We need a float for the stern of an inspection ROV, giving at least 3 kgf of lift in fresh water and keeping it down to 150 m. Measure from the middle of the line between its two posts, with y forward and z up from the flat deck.

The posts are 14 mm thick and 95 mm tall, at x ±145. The side walls are at x ±178. The hood's underside lies at z 95; behind y -30 it curves down at a radius of 42 mm, and a hollow in its tail comes in to y -43 at the middle.

Ahead stand two 95 mm thruster ducts, centred at x ±112, y 150. Their brackets lie between them and reach back to y 123. A 6 mm motor lead comes down behind each duct at y 80, between x 96 and 112. Nothing else holds the block, so deck, posts and hood must do it. The yearly need is 25.

Lift at 150 m calls for a foam that doesn't crush. I use rigid closed-cell PVC foam of 200 kg/m³, rated to 30 bar, twice the working pressure. It is routed from block, which needs no mould.

The main body is 344 mm wide and runs from y -38 to 75, between the hood's curve and the motor leads. That alone gives too little, so a tongue 150 mm wide reaches on to y 115 between the ducts and stops 8 mm short of the brackets. Volume is about 4.2 l, and lift 4.2 · (1 - 0.2) = 3.4 kgf.

The block is 95 mm high, the same as the posts, so the hood holds it down on the deck without glue or screws. Two 14.5 mm holes slide over the posts and locate it. Plan corners are rounded to 12 mm and the top edges to 6 mm, which clears the hood's curve at the tail.

The part in CadQuery (millimetres):

```python
"""Rear float block."""

import cadquery as cq

DECK_Z, DECK_T = 226, 8
DECK_TOP = DECK_Z + DECK_T
HOOD_TOP = 332
HOOD_WALL = 3
POST_D = 14
POST_X = 145
POST_L = HOOD_TOP - HOOD_WALL - DECK_TOP
FLOAT_W, FLOAT_R, FLOAT_ROUND, FLOAT_HOLE = 344, 12, 6, POST_D + 0.5
REAR_FLOAT = (113, 38)
FLOAT_TONGUE = (150, 40)  # width and length: the rear block reaches on between the vertical thrusters
FLOAT_H = POST_L  # the hood holds the blocks down on the deck
SIDES = (-1, 1)


def float_block(length, overhang, tongue=None):
    """Rigid closed-cell PVC foam of 200 kg/m3, rated to 30 bar; y = 0 is the line of its two posts."""
    block = (
        cq.Workplane("XY")
        .center(0, length / 2 - overhang)
        .rect(FLOAT_W, length)
        .extrude(FLOAT_H)
    )
    if tongue:
        block = block.union(
            cq.Workplane("XY")
            .center(0, length - overhang + tongue[1] / 2)
            .rect(*tongue)
            .extrude(FLOAT_H)
        )
    return (
        block.edges("|Z")
        .fillet(FLOAT_R)
        .faces(">Z")
        .edges()
        .fillet(FLOAT_ROUND)
        .faces(">Z")
        .workplane(origin=(0, 0, 0))
        .pushPoints([(s * POST_X, 0) for s in SIDES])
        .hole(FLOAT_HOLE)
    )


result = float_block(*REAR_FLOAT, FLOAT_TONGUE)
```
